A ball bearing of 35 × 47 × 7 mm locates the end of a belt-driven shaft in a robot's elbow. It is pressed into an aluminium wall, flush with the surface, and heat could loosen it. Something must shut its outer ring in.

Measured from the shaft's axis and the wall's surface:

- Three M4 threads lie on a 61 mm circle, 120° apart, the first toward the belt motor.
- The pulley's nose, 38.5 mm in diameter, runs through to the inner ring. At 4.5 mm above the wall the pulley widens to 48 mm.
- Two 28 mm cable holes pierce the wall 44 mm from the axis, at 69° to either side of the first thread. They stay open.
- Axial load is slight. The shaft turns at up to 3,300 rpm.

The yearly number is 300.

Only 4.5 mm lies between wall and pulley, so this is a flat plate. Sheet of 3.04 mm leaves almost 1.5 mm of running clearance. S235 is strong enough for a slight axial load, and laser cutting gives the outline without a tool; the plate is then tumbled and zinc plated.

The hole is 43.5 mm. It covers the bearing's outer ring by 1.75 mm all round and stays 2.5 mm clear of the turning nose.

A round plate wide enough for the screws would reach about 36 mm from the axis, but the cable holes begin at 44 − 14 = 30 mm. So the body is only 55 mm across, and three ears, rounded at 5.5 mm, reach out to the screws. The ears fall between the cable holes. Their sides run tangent to the body, which leaves no notch where they join.

The model, in build123d:

```python
"""Bearing retainer."""

import math
from typing import NamedTuple
from build123d import *

SHEET = 3.04
PITCH = {3: 0.5, 4: 0.7, 5: 0.8, 6: 1, 8: 1.25, 10: 1.5, 20: 1.5, 32: 1.5}  # from M20 on: cable gland threads
CLEAR = {3: 3.4, 4: 4.5, 5: 5.5, 6: 6.6, 8: 9, 10: 11}


class Bolts(NamedTuple):
    """A set of screws: thread, length, the thickness that they clamp, and their places on a face."""

    size: int
    length: float
    grip: float
    points: list

    def __hash__(self):
        return hash((self.size, self.length, self.grip, *self.points))

    @property
    def depth(self):
        return math.ceil(self.length - self.grip + 1.5 * PITCH[self.size])


def polar(radius, angle):
    return radius * math.cos(math.radians(angle)), radius * math.sin(math.radians(angle))


def ring(circle, count, start=0):
    return [polar(circle / 2, start + 360 * k / count) for k in range(count)]


RETAINER, RETAINER_EAR, RETAINER_BOLTS = (55, 43.5), 11, Bolts(4, 10, SHEET, ring(61, 3))  # it shuts the 6807's outer ring in


def sketch(edges):
    face = Face(Wire(edges))
    return face if face.normal_at().Z > 0 else -face


def disc(diameter, u=0, v=0):
    return Pos(u, v) * Face(Wire.make_circle(diameter / 2))


def teardrop(radius, tip_radius, tip_at, u=0):
    """Two rounds on the u axis, joined by their tangents."""
    way, angle = math.copysign(1, tip_at), math.degrees(math.acos((radius - tip_radius) / abs(tip_at)))
    spot = lambda centre, r, a: (u + centre + way * polar(r, a)[0], polar(r, a)[1])
    big, small = [spot(0, radius, a) for a in (angle, 180, -angle)], [spot(tip_at, tip_radius, a) for a in (-angle, 0, angle)]
    return sketch([Edge.make_three_point_arc(*big), Edge.make_line(big[2], small[0]), Edge.make_three_point_arc(*small), Edge.make_line(small[2], big[0])])


CUT = Mode.SUBTRACT


def pad(shape, on, high, mode=Mode.ADD, taper=0):
    extrude(on * shape, abs(high), dir=on.z_dir * math.copysign(1, high), taper=taper, mode=mode)


def holes(on, points, diameter, deep, above=0):
    extrude([on.offset(above) * disc(diameter, *p) for p in points], deep + above, dir=-on.z_dir, mode=CUT)


def with_holes(shape, *sets):
    return shape - [disc(diameter, *p) for diameter, points in sets for p in points]


def retainer_blank():
    lobe, *others = [Rot(0, 0, angle) * teardrop(RETAINER[0] / 2, RETAINER_EAR / 2, math.hypot(*RETAINER_BOLTS.points[0])) for angle in (0, 120, 240)]
    return with_holes(lobe + others, (RETAINER[1], [(0, 0)]), (CLEAR[4], RETAINER_BOLTS.points))


def flat(blank, thick, *threads):
    """A cut piece, with the (size, places) that are tapped afterwards."""
    with BuildPart() as piece:
        pad(blank, Plane.XY, thick)
        for size, points in threads:
            holes(Plane.XY.offset(thick), points, size, thick)
    return piece.part


result = flat(retainer_blank(), SHEET)
```
